- A model helicopter's motor mount hangs in the nose. This strut, one on each side, ties it up to the tower above.
- Upper fixing: an M3 screw in a face 14.9 mm from the aircraft's middle plane.
- Lower fixing: an M3 screw 118 mm further down, in a face 31.8 mm from the middle plane. It may move 0.5 mm fore or aft when the gear mesh is set.
- Between them turns a gear 81 mm across. Its axis lies 36 mm behind the line of the screws, and it occupies the height from 26 to 36 mm below the upper one.
- The motor weighs 0.31 kg, and landings reach 3 g; the two struts share that load.
- Twenty a year.

A straight strip can't do this. At the gear's height it would lie about 20 mm from the middle plane, while the gear reaches 26.6 mm at the strip's rear edge.

So the strip steps outward at 45 degrees, runs down at 42 mm from the middle plane, and comes back in to the lower face. The first slope passes the gear's edge with nearly 4 mm to spare.

It is laser-cut from 1.9 mm 5052 sheet, 11 mm wide with round ends, and folded four times. The load is small: 9 N shared by two struts, acting 27 mm off the upper face, bends the strip with 0.125 N m, or 19 MPa. The screw holes are plain 3.4 mm circles. When the mesh is set, the strut swings a quarter of a degree about its upper screw, so it needs no slot of its own.

CAD program (FreeCAD, mm):

```python
"""Nose strut. The origin is the upper screw's hole, in the face 14.9 mm from the aircraft's middle plane; y runs down to the lower screw, and z points outward."""

import math
import FreeCAD as App
import Part
from FreeCAD import Vector

M3_CLEAR = 3.4
SHEET = 1.9
NARROW = 13  # half the gap between the tower's two plates
SKIN = NARROW + SHEET
POST = 15
STRIP = 11  # width of the strut
NOSE_TOP_W = -98
NOSE_HALF = 42
PINION_W = -153
MOTOR_L = 60
MOUNT_T = 6
MOUNT_W = PINION_W - MOTOR_L


def along(angle):
    return Vector(0, math.cos(angle), math.sin(angle))


def normal(angle):
    return Vector(0, -math.sin(angle), math.cos(angle))


def fold_line(t, corners, radius, height):
    """The edges of a folded sheet's section at a height above its underside."""
    points = [Vector(0, y, z) for y, z in corners]
    slopes = [math.atan2(b.z - a.z, b.y - a.y) for a, b in zip(points, points[1:])]
    edges, start = [], points[0] + normal(slopes[0]) * height
    for corner, before, after in zip(points[1:], slopes, slopes[1:]):
        angle = after - before
        setback = (radius + t * (angle > 0)) * math.tan(abs(angle) / 2)
        offset = t + radius if angle > 0 else -radius
        begin = corner - along(before) * setback
        centre = begin + normal(before) * offset
        arc_start = begin + normal(before) * height
        arc_middle = centre + normal((before + after) / 2) * (height - offset)
        arc_end = centre + normal(after) * (height - offset)
        edges.append(Part.LineSegment(start, arc_start).toShape())
        edges.append(Part.Arc(arc_start, arc_middle, arc_end).toShape())
        start = arc_end
    end = points[-1] + normal(slopes[-1]) * height
    edges.append(Part.LineSegment(start, end).toShape())
    return edges, points[0] + normal(slopes[0]) * height, end


def folded(t, corners, width):
    """A sheet folded about lines along x, so that its underside runs through the corners (y, z); the first leg lies flat."""
    under, under_start, under_end = fold_line(t, corners, t, 0)
    over, over_start, over_end = fold_line(t, corners, t, t)
    section = Part.Wire(
        under
        + [Part.LineSegment(under_end, over_end).toShape()]
        + over[::-1]
        + [Part.LineSegment(over_start, under_start).toShape()]
    )
    sheet = Part.Face(section).extrude(Vector(width, 0, 0))
    return sheet.translated(Vector(-width / 2, 0, 0))


def strip_outline(length, bottom, height):
    """A strip with a round end at each end of its length."""
    r = STRIP / 2
    outline = Part.Wire([
        Part.Arc(Vector(-r, 0, bottom), Vector(0, -r, bottom), Vector(r, 0, bottom)).toShape(),
        Part.LineSegment(Vector(r, 0, bottom), Vector(r, length, bottom)).toShape(),
        Part.Arc(Vector(r, length, bottom), Vector(0, length + r, bottom), Vector(-r, length, bottom)).toShape(),
        Part.LineSegment(Vector(-r, length, bottom), Vector(-r, 0, bottom)).toShape(),
    ])
    return Part.Face(outline).extrude(Vector(0, 0, height))


def make_nose_strut():
    length, out, foot = NOSE_TOP_W - MOUNT_W + MOUNT_T / 2, NOSE_HALF - SKIN, POST + SHEET
    # the sheet is larger than the strip all round, and is trimmed to its outline
    corners = [(-STRIP, 0), (9, 0), (36, out), (length - 24, out), (length - 9, foot), (length + STRIP, foot)]
    bottom, height = -1, out + SHEET + 2
    strut = folded(SHEET, corners, 2 * STRIP).common(strip_outline(length, bottom, height))
    holes = [Part.makeCylinder(M3_CLEAR / 2, height, Vector(0, y, bottom)) for y in (0, length)]
    return strut.cut(holes)


result = make_nose_strut()
Part.show(result)
```
